An AAA cell stands upright in a toy and needs a sprung contact on its top end that also takes a soldered lead. Datum: the rear face of a 1.2 mm plastic wall, y towards the cell, z up from the middle of the contact's root, in mm.
- Root: a slit through the wall, 3.54 wide and 0.32 high; the contact is pushed in from the cell's side and must stay.
- Support: a ledge over the contact ends at y 2.
- Cell: axis at y 12.6. Its top lies between z -2.6 (43.3 long) and z -1.4 (44.5 long); it slides in from behind, along y.
- A negative end may be only 4.3 across, and sunk.
- In a fall the cell rises 0.4 further.
- Room: 6.6 wide; ceiling at z 2.9 over the cell.
- At least 0.5 N on the shortest cell; 0.46 A.
- 400,000 a year.

A coil spring would need its own seat and a separate solder tag. One bent strip does it all, and a progressive die makes it quickly. Stainless spring steel, 0.2 mm thick, stands the bending, and nickel plating lets it take solder.

The leaf is 6 mm wide near the root, where the bending is greatest. It tapers to 2.4 mm, so the heel fits inside a sunk negative end. The heel touches at y 12.4, close to the cell's axis. Beyond it a lip rises at 33° and lets the cell slide under.

The 3.6 mm tab passes the slit, and barbs of 0.1 mm a side bite into the wall. Ahead of the wall it has a 1.2 mm eye for the lead.

The shape is that on a 44.3 mm cell; the free leaf is bent about 9° further down. I estimate 0.7 N on the shortest cell and 2.4 N on the longest, with 900 MPa in a fall. All three need a test.

The model, in CadQuery:

```python
"""Spring contact."""

import math
import cadquery as cq

STRIP_T = 0.2
LEAF_W = 6
LEAF_TAB_W = 3.6
LEAF_TAB_L = 3.8
LEAF_TIP_W, LEAF_TAPER = 2.4, (3, 9.4)  # the heel is narrower than a negative end
LEAF_EYE_D = 1.2
LEAF_EYE_Y = -2.6
LEAF_BARB = ((0, -0.35), (0.1, -0.35), (0, -1.1))  # out from the tab's edge, and from its root
LEAF_FLAT, LEAF_R, LEAF_LEGS = 2.6, 1.2, ((7.4, -4), (2.8, -24), (5.8, 33))  # length and slope of arm, heel and lip


def leaf_path():
    """The upper contact's centre line, from its root rearward: y and z of each corner."""
    corners = [cq.Vector(-LEAF_TAB_L, 0), cq.Vector(LEAF_FLAT, 0)]
    for length, angle in LEAF_LEGS:
        a = math.radians(angle)
        corners.append(corners[-1] + cq.Vector(math.cos(a), math.sin(a)) * length)
    return corners


def normal(angle):
    """The upward normal of a leg with this slope."""
    a = math.radians(angle)
    return cq.Vector(-math.sin(a), math.cos(a))


def leaf_side(offset):
    """One face of the bent strip: its start, the three points of each bend's arc, and its end."""
    corners = leaf_path()
    slopes = [0] + [angle for _, angle in LEAF_LEGS]
    bends = []
    for corner, a, b in zip(corners[1:-1], slopes, slopes[1:]):
        mid = (a + b) / 2
        r = math.copysign(LEAF_R + STRIP_T / 2, a - b)  # positive where the strip bends down
        centre = corner - normal(mid) * (r / math.cos(math.radians(b - a) / 2))
        bends.append([(centre + normal(s) * (r + offset)).toTuple()[:2] for s in (a, mid, b)])
    start = (corners[0] + normal(slopes[0]) * offset).toTuple()[:2]
    end = (corners[-1] + normal(slopes[-1]) * offset).toTuple()[:2]
    return start, bends, end


def make_spring_contact():
    """Rooted in a slit by its barbed tab, which the lead is soldered to."""
    start, bends, end = leaf_side(STRIP_T / 2)
    strip = cq.Workplane("YZ").moveTo(*start)
    for p, mid, q in bends:
        strip = strip.lineTo(*p).threePointArc(mid, q)
    strip = strip.lineTo(*end)

    start, bends, end = leaf_side(-STRIP_T / 2)
    strip = strip.lineTo(*end)
    for p, mid, q in reversed(bends):
        strip = strip.lineTo(*q).threePointArc(mid, p)
    strip = strip.lineTo(*start).close().extrude(LEAF_W, both=True)

    edge = [
        (LEAF_TAB_W / 2, -LEAF_TAB_L),
        *[(LEAF_TAB_W / 2 + out, y) for out, y in reversed(LEAF_BARB)],
        (LEAF_TAB_W / 2, 0),
        (LEAF_W / 2, 0),
        (LEAF_W / 2, LEAF_TAPER[0]),
        (LEAF_TIP_W / 2, LEAF_TAPER[1]),
        (LEAF_TIP_W / 2, 20),
    ]
    outline = (
        cq.Workplane("XY", origin=(0, 0, -1))
        .polyline(edge + [(-x, y) for x, y in reversed(edge)])
        .close()
        .moveTo(0, LEAF_EYE_Y)
        .circle(LEAF_EYE_D / 2)
        .extrude(4, both=True)
    )
    return strip.intersect(outline)


result = make_spring_contact()
```
